Design the piece that joins a front castor to the nose of a tilting arm on a warehouse robot. Datum: the castor's king pin; x outboard, y rear, mm.

- **Castor, below:** plate 100 long (y), 80 wide and 4 thick; four M8x12 screws at x=±30, y=±40. Trail 30, swivelling freely.
- **Arm's nose, above:** 25 wide, centred on x=15, and 26 high. Two M8x35 screws come down through it at y=2 and y=30.
- **Room:** a well in the surrounding floor plate, 90 wide and 110 long, centred on the king pin. The arm tilts 2.5 degrees about an axle 205 behind.

The castor carries up to 800 N. The left arm mirrors the right one, and I want one part number for both. Indoor use, some spilt drinks. 600 a year.

Six threaded holes in a flat plate meet this brief. It is cut by laser from S235, 100 x 80 x 10 mm with 7 mm corners, the size of the castor's own plate, so it keeps 5 mm from the well all round.

The screws give the thickness. The castor's leave 12 - 4 = 8 mm of thread and the nose's 35 - 26 = 9 mm. Both fit in 10 mm, and no tip comes through to lift the joint on the other side.

The worst bending comes when the wheel trails inward: 800 N × (15 + 30) mm = 36 Nm. Across the line of the nose holes, 84 mm of plate remains, so the stress is about 26 MPa.

All six threads go right through. Turned over, the plate fits the left arm, which makes one part number. Zinc plating protects it close to the floor.

The model, in build123d:

```python
"""Castor pad."""

from build123d import *

SHELF_T = 10
SHELF_Z = 98
ROCKER_X = 235
NOSE_BOLT_Y = (-358, -330)
CASTOR_X, CASTOR_Y = 220, 360
BASE_CASTOR = dict(wheel=75, tread=36, height=SHELF_Z, plate=(100, 80, 4), holes=(80, 60), trail=30, race=56)
UP = (0, 0, 1)
RIGHT = (1, 0, 0)
REAR = (0, 1, 0)
SIDES = (-1, 1)  # left then right, or front then rear
STANDING = (Align.CENTER, Align.CENTER, Align.MIN)


def at(x=0, y=0, z=0, way=UP, across=None):
    """A place whose z points along way, and its x along across."""
    return Plane((x, y, z), across or (REAR if way[0] else RIGHT), way).location


def corners(x, y, z=0, way=UP):
    """Front left, front right, rear left, rear right."""
    return [at(i * x, j * y, z, way) for j in SIDES for i in SIDES]


HERE = Location()


def holes(places, d, depth=20, above=0):
    """Holes into the part in hand, from each place along its -z."""
    with Locations(*[place * Pos(0, 0, -depth) for place in places]):
        Cylinder(d / 2, depth + above, align=STANDING, mode=Mode.SUBTRACT)


def rounded(w, h, r, place=HERE):
    with BuildSketch(Plane(place)) as sketch:
        RectangleRounded(w, h, r)
    return sketch.sketch


(length, width, _), (along, across) = BASE_CASTOR["plate"], BASE_CASTOR["holes"]
with BuildPart() as pad:
    extrude(rounded(width, length, 7), amount=SHELF_T / 2, both=True)
    holes(corners(across / 2, along / 2, SHELF_T / 2) + [at(ROCKER_X - CASTOR_X, CASTOR_Y + y, SHELF_T / 2) for y in NOSE_BOLT_Y], 8)

result = pad.part
```
